- Links the turning output of a robot arm's base joint to the cast shoulder above it.
- Datum: the output's face, z up.
- Output: 66 mm head, 5.5 mm thick, eight M5 threads right through it on a 54 mm circle, and a 3 mm dowel at radius 27, midway between two threads, standing 4 mm high. The output's bearing lies 8 mm below the face, and no screw may touch it.
- Shoulder: socket of 88 mm bore from z = -2 to a ledge at z = 12; the ledge is 3 mm wide. Above it the shoulder is filled by the next joint, so no tool reaches down from there.
- Twelve countersunk M3 holes run radially through the socket's wall at z = 6.5, evenly spaced, with the dowel's direction midway between two.
- A cable bundle with its connector passes up the middle; allow at least 20 mm.
- Loads: 157 N m peak torque and 85 N m tilting, reversing.
- Needed: 100 a year. Dry inside.

The shoulder is lowered over this piece and can be fixed only from outside. That makes it a disc with a thick rim: the floor bolts to the output first, and the rim then takes twelve radial M3 screws.

The torque puts 157 / 0.044 / 12 = 300 N across each radial screw, and the tilting moment up to 4 x 85 / 0.088 / 12 = 320 N across the worst placed one, square to the first. Together that is 440 N, or about 100 N/mm² on its core of 4.5 mm²; a class 8.8 screw yields in shear at some 370 N/mm². The threads run 8 mm deep in 6061-T6. The rim is 87.96 mm across and 14 mm high. It fills the socket and bears on its ledge, so the fit helps with the tilting moment.

The floor is 8 mm thick, so an M5 x 14 screw goes 6 mm into the output: it fills the head's 5.5 mm of thread and ends 2 mm short of the bearing. An M5 x 16 would touch the bearing and must not be used. Below the floor a recess of 66.02 mm, 2 mm deep, centres the hub on the output's head, and a 3.05 mm hole takes the dowel. The rim and this recess are turned in one chucking, since they set how true the arm turns. A 24 mm bore passes the cables.

The model, in build123d:

```python
"""Base hub."""

import math
from dataclasses import dataclass
from functools import cache
from build123d import *

CLEAR = {2.5: 2.9, 3: 3.4, 4: 4.5, 5: 5.5, 6: 6.6, 8: 9}
J1_FACE = 140
BAND_Z = 142.5
BAND_W = 8
HUB_OD = 88
HUB_H = 14
HUB_SCREWS = 12
PILOT = 2


@dataclass(frozen=True)
class Joint:
    """One size of joint core. z = 0 is its output face, and the core lies below."""
    size: int
    barrel: float  # the housing round it
    flange: float
    mount_pcd: float
    mount_count: int
    body: float
    output_d: float
    head_t: float  # of the output hub
    roller: tuple  # the crossed roller bearing: bore, outside, width, rollers' circle, roller
    clamp_t: float  # of the plate on its inner ring
    keep_pcd: float  # the screws of the retainer on its outer ring
    keep_m: float
    keep_count: int
    keep_screw: int
    output_pcd: float
    output_m: float
    output_count: int
    floor: float  # of the link that is bolted to the output
    output_screw: int
    gear_pd: float
    gear_w: float
    gear_pilot: float
    gear_pcd: float  # the circular spline's screws, as in the catalogue
    gear_m: float
    gear_count: int
    gear_screw: int
    cup_l: float
    boss_d: float
    boss_bore: float
    boss_pcd: float
    boss_m: float
    boss_count: int
    boss_screw: int
    tie_pcd: float
    tie_m: float
    tie_count: int
    tie_screw: int
    stator_d: float
    gap_d: float
    rotor_bore: float
    stack: float
    winding: float
    bearing: tuple  # name, bore, outside, width, inner ring
    seal: tuple  # outside, width
    circlip: tuple  # DIN 471: thickness, groove diameter, lug
    tube: tuple  # outside, inside, the step for the encoder ring
    steady: tuple  # the tube's bearing in the rotor shaft: name, outside, width
    shaft_bore: float
    rear_t: float
    brake_d: float
    brake_h: float
    brake_pcd: float
    lead_r: float
    post_m: float
    post_r: float
    post_count: int
    post_l: int
    board_d: float
    ratio: int
    rated: float  # the gear set's, at 2000 rpm; after the gear's losses the motor gives that much or more
    peak: float  # the driver limits the motor's current to it
    motor_nm: float  # continuous, shut in its warm joint
    brake_nm: float
    sockets: tuple  # the mouths on its driver board: power, motor and brake, encoders, brake rail and CAN

    seat = -12
    flange_top = -6
    ring_end = -21
    race_top = -8
    boss_t = 4.5

    @property
    def race_end(self): return self.race_top - self.roller[2]
    @property
    def boss_z(self): return self.race_end - self.clamp_t
    @property
    def gear_z(self): return self.boss_z - self.cup_l
    @property
    def case_z(self): return self.gear_z - self.gear_w
    @property
    def front_z(self): return self.case_z - self.seal[1]
    @property
    def split_z(self): return self.front_z - self.bearing[3]
    @property
    def gear_head_z(self): return self.split_z + self.gear_m + 1
    @property
    def tie_head_z(self): return self.split_z + 2 * self.tie_m - self.tie_screw
    @property
    def cam_z(self): return self.gear_z + 2
    @property
    def stack_z(self): return self.split_z - 1 - self.winding
    @property
    def case_end(self): return self.stack_z - self.stack - self.winding - 1
    @property
    def rear_z(self): return self.case_end - self.rear_t
    @property
    def back_z(self): return self.rear_z + 1.5 + self.bearing[3]
    @property
    def reader_z(self): return self.rear_z - self.brake_h - 3.9
    @property
    def board_z(self): return self.rear_z - self.post_l
    @property
    def post_start(self): return 45 if self.post_count == 4 else 0
    @property
    def tie_start(self): return 0 if self.tie_count == 4 else 180 / self.tie_count


WIDE = dict(roller=(40, 65, 10, 52, 3.8), clamp_t=2, boss_bore=20, steady=("6702", 21, 4), shaft_bore=19.5,
            bearing=("6805", 25, 37, 7, 28.8), seal=(32, 4), circlip=(1.2, 22.9, 4.4), tube=(15, 13, 14.2), rear_t=7.5, brake_d=55, brake_h=12, brake_pcd=48, lead_r=26,
            post_m=3, post_r=31, post_count=3, post_l=23, board_d=69.5, ratio=160, brake_nm=0.8, sockets=((-21, -9), (-19.5, 8), (-15.5, 0), (12, 0)))
LARGE = Joint(size=25, barrel=101, flange=96.4, mount_pcd=90.5, mount_count=12, body=85, output_d=66, head_t=5.5, keep_pcd=73, keep_m=3, keep_count=12, keep_screw=10,
              output_pcd=54, output_m=5, output_count=8, floor=8, output_screw=14, gear_pd=63.5, gear_w=10, gear_pilot=67, gear_pcd=75, gear_m=4, gear_count=12, gear_screw=25, cup_l=22,
              boss_d=40, boss_pcd=31, boss_m=5, boss_count=10, boss_screw=14, tie_pcd=78, tie_m=4, tie_count=6, tie_screw=40,
              stator_d=70, gap_d=51, rotor_bore=40, stack=21, winding=5, rated=87, peak=157, motor_nm=0.85, **WIDE)
DOWEL_SLIP = 3.05


def polar(r, angle):
    return r * math.cos(math.radians(angle)), r * math.sin(math.radians(angle))


def circle_of(pcd, count, start=0):
    return [polar(pcd / 2, start + 360 * k / count) for k in range(count)]


def outline(points, plane=Plane.XY):
    """A closed sketch through points; a third number rounds that corner."""
    with BuildSketch() as sketch:
        turn = sum(a[0] * b[1] - a[1] * b[0] for a, b in zip(points, points[1:] + points[:1]))
        Polygon(*[p[:2] for p in (points if turn > 0 else points[::-1])], align=None)
        for x, y, r in [p for p in points if len(p) > 2 and p[2]]:
            fillet(sketch.vertices().sort_by_distance((x, y, 0))[0], r)
    return plane * sketch.sketch


def section(points, edge=0.0):
    """Half section (r, z) of a round piece, with its square outer corners broken by edge."""
    turn = sum(a[0] * b[1] - a[1] * b[0] for a, b in zip(points, points[1:] + points[:1]))
    corners = []
    for before, here, after in zip(points[-1:] + points[:-1], points, points[1:] + points[:1]):
        a, b = Vector(*here[:2]) - Vector(*before[:2]), Vector(*after[:2]) - Vector(*here[:2])
        if edge and len(here) == 2 and here[0] > 0 and a.cross(b).Z * turn > 0 and abs(a.dot(b)) < 1e-9 and min(a.length, b.length) > 2.4 * edge:
            corners += [tuple(Vector(*here) - a.normalized() * edge)[:2], tuple(Vector(*here) + b.normalized() * edge)[:2]]
        else:
            corners.append(here)
    return outline(corners, Plane.XZ)


def drill(points, d, z0, z1, plane=Plane.XY, mode=Mode.SUBTRACT):
    """Holes (or, added, pins) of diameter d at points of plane, between two levels over it."""
    with Locations(*[plane * Pos(x, y, (z0 + z1) / 2) for x, y in points]):
        Cylinder(d / 2, abs(z1 - z0), mode=mode)


def output_holes(j): return circle_of(j.output_pcd, j.output_count, 180 / j.output_count)


def dowel_hole(j): return [(-j.output_pcd / 2, 0)]


RADIAL_Z = BAND_Z + BAND_W / 2
RADIAL = [Plane(Rot(0, 0, 360 * (k + 0.5) / HUB_SCREWS) * Rot(0, 90, 0)) for k in range(HUB_SCREWS)]


@cache
def make_base_hub():
    """On the first joint's output."""
    j, r = LARGE, HUB_OD / 2 - 0.02
    with BuildPart() as hub:
        revolve(section([(HARNESS_HOLE / 2, 0), (j.output_d / 2 + 0.01, 0), (j.output_d / 2 + 0.01, -PILOT), (r, -PILOT), (r, HUB_H - PILOT), (r - 10, HUB_H - PILOT), (r - 10, j.floor),
                         (HARNESS_HOLE / 2, j.floor)], 0.5), Axis.Z)
        drill(output_holes(j), CLEAR[j.output_m], 0, j.floor)
        drill(dowel_hole(j), DOWEL_SLIP, 0, j.floor)
        for plane in RADIAL:
            drill([(J1_FACE - RADIAL_Z, 0)], 3, r - 8, r + 1, plane)
    return hub.part


HARNESS_HOLE = 24

result = make_base_hub()
```
